Each wheel of a mine rover hangs on one bracket outside the hull wall, which also holds its gearmotor; 160 a year. Datum is the motor's axis at the wall's face. The motor has a 25 mm pilot 2.5 mm high and four M4 screws on a 35 mm circle, each with a bonded seal under its head, and passes through a 43 mm hole that must stay watertight. M5 wall screws sit 46 above the axis, and 29 to either side, 15 below. A 15 x 24 x 5 bearing starts 3 mm out, and a 17 x 23 x 3 shaft seal ends 12 mm out. The arms pivot 28 mm out, on horizontal pins 32 above and 26 below the axis. Their forks are 16.3 and 38.3 mm wide inside, and flanged bushes of 8 mm outside diameter with 1 mm flanges go between. A knock puts 4 kN, away from the wall, on a lower bush.

Bearing, motor pilot and arm pivots must agree with each other, so they are cut in one piece of 6061-T6, milled from a block.

The base is 5 mm thick and drawn tightly round the three screws. A groove in its back, 45 to 49 mm across and 1.15 mm deep, squeezes a 1.5 mm O-ring by 23 % against the wall. A 27 mm boss holds the bearing from behind and the seal from the front, with a 1 mm shoulder between them.

The lugs are 14 and 36 mm wide, which leaves 0.15 mm at each bush flange. The wide one is split into two 9 mm cheeks, one for each bush. Beside the 8 mm hole a cheek has 5 x 9 mm of metal, so 4 kN gives 89 MPa on average, about a third of the yield. A web ties the lower lug to the boss.

The part in OpenSCAD (millimetres):

```openscad
// Station plate. z points away from the wall and y up.

$fn = 96;

HULL_X = 135;
PIVOT_X = 163;
UPPER = 32;  // pivots above and below the shaft
LOWER = -26;
PLATE_X = HULL_X;
O_RING = [45, 1.5];
O_GROOVE = [2, 1.15];  // squeezed by 23 %
PLATE_T = 5;
PLATE_SCREWS = [[0, 46], [-29, -15], [29, -15]];
PLATE_R = 7;
JOINT_Z = PIVOT_X - PLATE_X;  // the arms' pivots, from the plate's back
LUG_R = 6.5;
LUG_ROUND = 6;
LUG_W = 14;
WIDE_LUG_W = 36;  // the wide lug is forked
LUG_GAP = 18;
BOSS_D = 27;
BOSS_H = 12;
WEB_R = 4.2;
SEAL_D = 23;
SEAL_W = 3;
LAND_D = 21;  // the shoulder between the bearing and the seal
LEAD_IN = 0.4;
MOTOR_PCD = 35;
MOTOR_PILOT = 25;
BUSH_D = 8;
CUP_FROM = 3;
CUP_BEARING_W = 5;
HUB_BORE = 24;
BEARING_SEAT = HUB_BORE - 0.02;
CUP_SHOULDER = CUP_FROM + CUP_BEARING_W;
eps = 0.01;

module plate_outline() {
    top = PLATE_SCREWS[0];
    left = PLATE_SCREWS[1];
    right = PLATE_SCREWS[2];
    low = LOWER - LUG_R + PLATE_R;
    offset(r = PLATE_R)
        polygon([top, left, [-19, low], [19, low], right]);
}

// Through a lug, along x.
module bush_hole(width, y, z) {
    translate([0, y, z]) rotate([0, 90, 0]) {
        cylinder(d = BUSH_D, h = width + 2 * eps, center = true);
        for (side = [0, 1])
            mirror([0, 0, side])
                translate([0, 0, width / 2 - LEAD_IN])
                    cylinder(r1 = BUSH_D / 2, r2 = BUSH_D / 2 + LEAD_IN + eps, h = LEAD_IN + eps);
    }
}

// web from the boss to the lower lug
module web() {
    y = LOWER + LUG_R + WEB_R;
    reach = BOSS_D / 2 + WEB_R;
    x = sqrt(reach * reach - y * y);
    linear_extrude(BOSS_H)
        difference() {
            translate([-x, LOWER])
                square([2 * x, y * BOSS_D / 2 / reach - LOWER]);
            for (side = [-1, 1])
                translate([side * x, y]) circle(WEB_R);
        }
}

module lug(height, width) {
    tip = JOINT_Z + LUG_R;
    difference() {
        rotate([90, 0, 90])
            linear_extrude(width, center = true)
                hull() {
                    translate([height - LUG_R, 0]) square([2 * LUG_R, 1]);
                    for (side = [-1, 1])
                        translate([height + side * (LUG_R - LUG_ROUND), tip - LUG_ROUND])
                            circle(LUG_ROUND);
                }
        bush_hole(width, height, JOINT_Z);
    }
}

module bore() {
    pilot = (MOTOR_PILOT + 0.1) / 2;
    seat = BEARING_SEAT / 2;  // bearing 6802
    land = LAND_D / 2;
    seal = SEAL_D / 2;
    rotate_extrude()
        polygon([
            [0, -eps],
            [pilot + LEAD_IN + eps, -eps],
            [pilot, LEAD_IN],
            [pilot, CUP_FROM],
            [seat + LEAD_IN, CUP_FROM],
            [seat, CUP_FROM + LEAD_IN],
            [seat, CUP_SHOULDER],
            [land, CUP_SHOULDER],
            [land, BOSS_H - SEAL_W],
            [seal, BOSS_H - SEAL_W],
            [seal, BOSS_H - LEAD_IN],
            [seal + LEAD_IN + eps, BOSS_H + eps],
            [0, BOSS_H + eps]
        ]);
}

module o_ring_groove() {
    rotate_extrude()
        translate([O_RING[0] / 2, -eps])
            square([O_GROOVE[0], O_GROOVE[1] + eps]);
}

module plate() {
    difference() {
        union() {
            linear_extrude(PLATE_T) plate_outline();
            cylinder(d = BOSS_D, h = BOSS_H);
            web();
            lug(UPPER, LUG_W);
            lug(LOWER, WIDE_LUG_W);
        }
        // the fork's gap
        translate([-LUG_GAP / 2, LOWER - LUG_R - eps, BOSS_H])
            cube([LUG_GAP, 2 * (LUG_R + eps), JOINT_Z + LUG_R - BOSS_H + eps]);
        bore();
        o_ring_groove();
        for (a = [45 : 90 : 315])
            rotate([0, 0, a])
                translate([MOTOR_PCD / 2, 0, -eps])
                    cylinder(d = 4.5, h = PLATE_T + 2 * eps);
        for (p = PLATE_SCREWS)
            translate([p[0], p[1], -eps])
                cylinder(d = 5.5, h = PLATE_T + 2 * eps);
    }
}

plate();
```
